Inside a robot's forearm a hollow shaft carries the drive for the wrist's tilt. It needs a wheel that a motor pinion can turn. Datum: the front face of the shaft's rear bearing, positive forward.

- Shaft: Ø15 k5 up to a Ø17 shoulder at 11 mm, with a 3 mm wide key whose top is 8.7 mm from the axis.
- Bearing: 15 × 24 × 5. Its fixed outer ring and the housing's floor are flush with the datum; the inner ring is 17.9 mm across. The wheel must hold that ring in place.
- Pinion: 26 teeth, module 1, 20°, 34 mm away, teeth from 3 to 11 mm.
- A separate wheel turns in front, from 13 mm.
- 1.2 N m peak, reversing, up to 4750 rpm, in grease.
- 400 a year.

The wheel is also the spacer between shoulder and bearing, so it is exactly 11 mm long. Toward the bearing it steps down: a land of Ø17.5, 1 mm high, touches the inner ring alone. The Ø24 hub behind it and the teeth, 3 mm away, clear the fixed parts.

With a pinion of 26 teeth at 34 mm, module 1 gives 42 teeth. They fill the pinion's full 8 mm and end 2 mm before the next wheel.

Reversing contact at nearly 5000 rpm asks for hard flanks: 16MnCr5, turned, hobbed and case-hardened. The bore is then ground to 14.98 mm, about 0.02 mm under the shaft, and pressed on, which takes out any rocking. The keyway, 3 mm wide with its floor at 8.9 mm, backs the press fit. At peak the key would carry 1.2 / 0.0075 = 160 N.

CAD program (build123d, mm):

```python
"""A5 wheel."""

import math
from dataclasses import dataclass
from build123d import *

LEAD = 0.5  # lead-in chamfers
UP = (Align.CENTER, Align.CENTER, Align.MIN)


def polar(radius, angle):
    return radius * math.cos(math.radians(angle)), radius * math.sin(math.radians(angle))


def machine(cuts):
    """Takes the features off the part that is being built."""
    if cuts:
        add([place * room for cut in cuts for room in [cut.room()] for place in cut.places], mode=Mode.SUBTRACT)


def steps(z, *rounds):
    """(diameter, z) points of cylinders that follow each other from z, each given as (diameter, its end)."""
    points = []
    for d, end in rounds:
        points += [(d, end)] if (d, z) in points else [(d, z), (d, end)]
        z = end
    return points


@dataclass
class Turned:
    """Outside and bore as (diameter, z) points, both with z rising; every outside corner is broken."""
    outside: list
    inside: list = ()
    edge: float = LEAD

    def outline(self):
        corners = [Vector(d / 2, z) for d, z in [*self.outside, *(self.inside or [(0, self.outside[0][1]), (0, self.outside[-1][1])])[::-1]]]
        points = []
        for before, corner, after in zip(corners[-1:] + corners, corners, corners[1:] + corners[:1]):
            a, b = corner - before, after - corner
            if self.edge and corner.X > 0 and a.normalized().cross(b.normalized()).Z > 0.999:
                edge = min(self.edge, 0.4 * a.length, 0.4 * b.length)
                points += [corner - a.normalized() * edge, corner + b.normalized() * edge]
            else:
                points.append(corner)
        return [(round(2 * p.X, 3), round(p.Y, 3)) for p in points]


def turn(profile, place=Location()):
    """Revolves the profile into the part that is being built."""
    with BuildSketch(Plane(place * Plane.XZ.location)) as half:
        Polygon(*[(d / 2, z) for d, z in profile.outline()], align=None)
    revolve(half.sketch, Axis(place))


WRIST_MODULE, WRIST_TEETH = 1, (42, 26)


@dataclass
class Gear:
    blank: Turned
    module: float
    teeth: int
    face: tuple  # from, to
    bore: tuple  # diameter, from, to: ground after hardening
    key: tuple = ()  # width, and its floor from the axis
    cuts: list = ()
    backlash: float = 0.06


def tip(module, teeth):
    return module * (teeth + 2)


def half_tooth(module, teeth, radius, backlash):
    """Half the angle of an involute tooth at that radius, in radians."""
    base, involute = module * teeth / 2 * math.cos(math.radians(20)), lambda a: math.tan(a) - a
    return (math.pi / 2 - backlash / module) / teeth + involute(math.radians(20)) - involute(math.acos(min(base / radius, 1)))


A5_WHEEL = Gear(Turned(steps(0, (17.5, 1), (24, 3), (tip(WRIST_MODULE, WRIST_TEETH[0]), 11)), steps(0, (14.98, 11))), WRIST_MODULE, WRIST_TEETH[0], (3, 11), (14.98, 0, 11), key=(3, 8.9))
gear = A5_WHEEL

pitch_r, base = gear.module * gear.teeth / 2, gear.module * gear.teeth / 2 * math.cos(math.radians(20))
root, top = pitch_r - 1.25 * gear.module, pitch_r + 1.2 * gear.module
start = max(root, base)
flank = [polar(r, 180 / gear.teeth - math.degrees(half_tooth(gear.module, gear.teeth, r, gear.backlash))) for r in (root, start, (start + top) / 2, top)]
with BuildSketch() as gap:
    with BuildLine():
        for side in (1, -1):
            points = [(x, side * y) for x, y in flank]
            if start > root:
                Line(*points[:2])
            ThreePointArc(*points[1:])
        for x, y in (flank[0], flank[-1]):
            Line((x, y), (x, -y))
    make_face()
with BuildPart() as piece:
    turn(gear.blank)
    with BuildSketch(Plane.XY.offset(gear.face[0])):
        with PolarLocations(0, gear.teeth, start_angle=180 / gear.teeth):
            add(gap.sketch)
    extrude(amount=gear.face[1] - gear.face[0], mode=Mode.SUBTRACT)
    if gear.key:
        with Locations((gear.key[1] / 2, 0, gear.blank.outside[0][1])):
            Box(gear.key[1], gear.key[0], gear.blank.outside[-1][1] - gear.blank.outside[0][1], align=UP, mode=Mode.SUBTRACT)
    machine(gear.cuts)

result = piece.part
```
